On a riderless bicycle this piece ties the top of the steel seat post to a cross beam and to the saddle. The beam is 90 mm wide fore and aft. Take its centre on its flat top as datum: M4 threads lie 12 mm either side and 30 mm fore and aft; the saddle's 14 mm pillars, with M5 threads, stand above at 26 mm either side, 60 mm behind and 68 mm ahead; the 34.9 mm post, leaning back 21°, arrives from below with its axis 71 mm ahead, and a steel rib 3 mm thick and up to 22 mm high stands on top along the centre line from 65 mm behind to 92 mm ahead. A 400 N hand load on the saddle's nose makes the rear pillars pull up with 400 N and the front ones press down with 800 N; one piece a year, used indoors.

All the neighbours end in level faces, so a flat plate is enough, provided it works together with the rib. The post's rear wall is 52 mm ahead of the datum, so 400 N at the rear pillars acts over 112 mm: 45 N m. A 3 mm plate 72 mm wide would see 415 MPa by itself. With the rib welded on, the section carries it at 86 MPa.

Mild steel suits, since both post and rib are steel and are welded to it. The blank is laser-cut with every hole in place.

It measures 72 x 166 mm. The width puts the full foot of each 14 mm pillar on the plate with 3 mm to spare. The front edge runs 6 mm past the post's wall, which leaves a ledge for the weld.

Four 4.5 mm holes serve the beam and four 5.5 mm holes the saddle. The front saddle screws pass beside the post and the rear ones behind the beam, so all can be driven from below.

The model, in build123d:

```python
"""Post plate. X to the right, Y forward, Z up from the beam's top; the brief's datum is at (0, 160, 0)."""

from build123d import *

SIDES = (-1, 1)
CLEAR = {2: 2.4, 3: 3.4, 4: 4.5, 5: 5.5, 6: 6.6, 8: 9, 10: 10.5}
POST_PLATE_T = 3
POST_PLATE_FROM = 90
POST_PLATE_TO = 256
BEAM_Y = 160
BEAM_SCREWS = [(side * 12, BEAM_Y + end * 30) for end in SIDES for side in SIDES]
SADDLE_SCREWS = [(side * 26, y) for y in (100, 228) for side in SIDES]


def outline(points, plane=Plane.XY):
    """A face through points; a third number rounds that corner."""
    with BuildSketch(plane) as face:
        Polygon(*[p[:2] for p in points], align=None)
        for p in points:
            if len(p) > 2:
                fillet(face.vertices().sort_by_distance((*p[:2], 0))[0], p[2])
    return face.sketch


def both_sides(points, axis=0):
    """The points, and their mirror image back to the start."""
    return [*points, *((-p[0], *p[1:]) if axis == 0 else (p[0], -p[1], *p[2:]) for p in reversed(points))]


def through(d, *places, span=60):
    with Locations(*places):
        Cylinder(d / 2, span, mode=Mode.SUBTRACT)


with BuildPart() as part:
    extrude(outline(both_sides([(36, POST_PLATE_FROM, 8), (36, POST_PLATE_TO, 14)])), POST_PLATE_T)
    through(CLEAR[4], *BEAM_SCREWS)
    through(CLEAR[5], *SADDLE_SCREWS)

result = part.part
```
